Two hooks on a common 10 mm shaft lock the tray of a shaking incubator. Datum is the shaft's axis: y to the rear, z up, in mm.

- Table: underside at z 5.1, 6 thick, front edge at y −70.
- Tray: 5 thick, front edge at y −70, top at z 20.6 when home. The hook must draw it in from nearly 5 mm out, hold it without play and allow for 1 mm of wear.
- Spring: 10.8 inside diameter, pushing down at (28, −30) to close the hook.
- Release: a 10 mm rod rises under the tail until its top is at z −14. It stands anywhere from y 61 to 87, as the table stops anywhere. A 20° turn must free the tray.
- Magnet: 8 diameter, at (77, −34.5), for a switch.
- Floor: z −66.

At 400 rpm the tray pulls each hook forward with 268 N. Spills and ethanol are usual. 2,400 a year.

One flat profile can do every job here, so the hook is laser-cut from 6 mm stainless 304, which also welds to the shaft.

- **Wedge:** the holding face closes in at 6°, so it stays locked while friction exceeds 0.11. With 8° of spare turn it takes up 73 mm × 0.14 × tan 6° = 1.1 mm of wear. A 25° lead-in beyond it catches a tray nearly 5 mm out.
- **Tail:** its underside lies level when the hook is open, from y 56 to 89. The rod therefore opens it by the same 20° wherever the table stops, and the tip drops 4 mm below the tray.
- **Shaft seat:** a half-round notch, open at the top, because the shaft runs 0.1 mm under the table.
- **Spring seat:** a 6 mm tongue stands inside the coil.
- **Strength:** the pull slants by 16°, so it is 268 N / cos 16° = 279 N. At the inner corner, 12.4 × 6 mm, it gives 279 N × 30 mm / 154 mm³ = 54 MPa.

The model, in OpenSCAD:

```openscad
// Hook. Its lead-in draws the tray home from 5 mm out; a self-locking wedge then presses it against the stops at its rear and takes up 1 mm of wear.
// Its tail lies level when it is open, so that it opens as far anywhere on the orbit.

$fn = 96;

SKIN = 1;
SHEET = 1.5;
FRAME_T = 2;
FRAME_Y = SKIN + FRAME_T;
BEARER_H = 30;
LINER_Z = SHEET + BEARER_H;
FLOOR_Z = LINER_Z + SKIN;
TABLE_Z = 104;
TABLE_T = 6;
TRAY = [850, 470];
TRAY_T = 5;
GLIDE_T = 4.5;
TABLE_TOP = TABLE_Z + TABLE_T;
TRAY_Z = TABLE_TOP + GLIDE_T;
LOCK_ROD = 10;
SADDLE_AXIS = LOCK_ROD / 2 + 0.1;
HOOK_T = 6;
HOOK_Y = -165;
HOOK_Z = TABLE_Z - SADDLE_AXIS;
// slopes of the hook's face
HOOK_WEDGE = 6;
HOOK_LEAD_IN = 25;
// turns of the hook from where it meets the seated tray
OVERTRAVEL = 8;
WEDGE_END = 5;
HOOK_TIP = 12;
UNHOOK = 20;
HOOK_SEAT = [28, -30];
HOOK_MAGNET = [8, 25];
HOOK_MAGNET_AT = [77, -34.5];
EJECTOR_Y = 28;
EJECTOR_Z = FLOOR_Z + SADDLE_AXIS;
TRIP_L = 166;
TRIP_LEAN = 10;
LIFT_L = 182;
JAMB_Y = FRAME_Y + 20;
TRIP = TRIP_LEAN + asin((EJECTOR_Y - (JAMB_Y - LOCK_ROD / 2)) / TRIP_L);
TAIL_Z = EJECTOR_Z + LIFT_L * sin(TRIP) + LOCK_ROD / 2 - HOOK_Z;

function radians(a) = a * PI / 180;

function turned(p, a) = [p[0] * cos(a) - p[1] * sin(a), p[0] * sin(a) + p[1] * cos(a)];

// The centre of the circle through three points.
function centre(a, b, c) =
    let (u = b - a, v = c - a)
    a + [v[1] * (u * u) - u[1] * (v * v), u[0] * (v * v) - v[0] * (u * u)] / (2 * cross(u, v));

// Points of the arc, of less than half a turn, from a through b to c.
function arc(a, b, c, n = 24) =
    let (m = centre(a, b, c), u = a - m, v = c - m, sweep = atan2(cross(u, v), u * v))
    [for (i = [0 : n]) m + turned(u, sweep * i / n)];

edge = [-TRAY[1] / 2 - HOOK_Y, TRAY_Z + TRAY_T - HOOK_Z];
function face(turn, out = 0) = turned(edge, -turn) * (1 + radians(turn) * tan(HOOK_WEDGE) + out);
tip = face(HOOK_TIP, radians(HOOK_TIP - WEDGE_END) * (tan(HOOK_LEAD_IN) - tan(HOOK_WEDGE)));
tail = [for (p = [[56, TAIL_Z], [89, TAIL_Z], [108, TAIL_Z + 10], [106, 1.5], [58, 1.5]]) turned(p, -UNHOOK)];
throat = turned([-72, SADDLE_AXIS], OVERTRAVEL);
y = HOOK_SEAT[0];
z = HOOK_SEAT[1];
wedge = arc(face(-OVERTRAVEL), edge, face(WEDGE_END));

module hook() {
    rotate([90, 0, 90])
        linear_extrude(HOOK_T, center = true)
            difference() {
                polygon([
                    each wedge, tip, tip - [8, 0], [-86, 12], [-86, -8], [-75, -20], [-6, -16],
                    [y - 10, z - 10], [y + 10, z - 10], each tail,
                    [y + 9, z], [y + 3, z], [y + 3, z + 5], [y - 3, z + 5], [y - 3, z], [y - 9, z],
                    [9, -0.5], [-12, -0.5], throat
                ]);
                circle(LOCK_ROD / 2);  // cradles the shaft, to which it is welded
                translate(HOOK_MAGNET_AT)
                    circle(d = HOOK_MAGNET[0] + 0.1);
            }
}

hook();
```
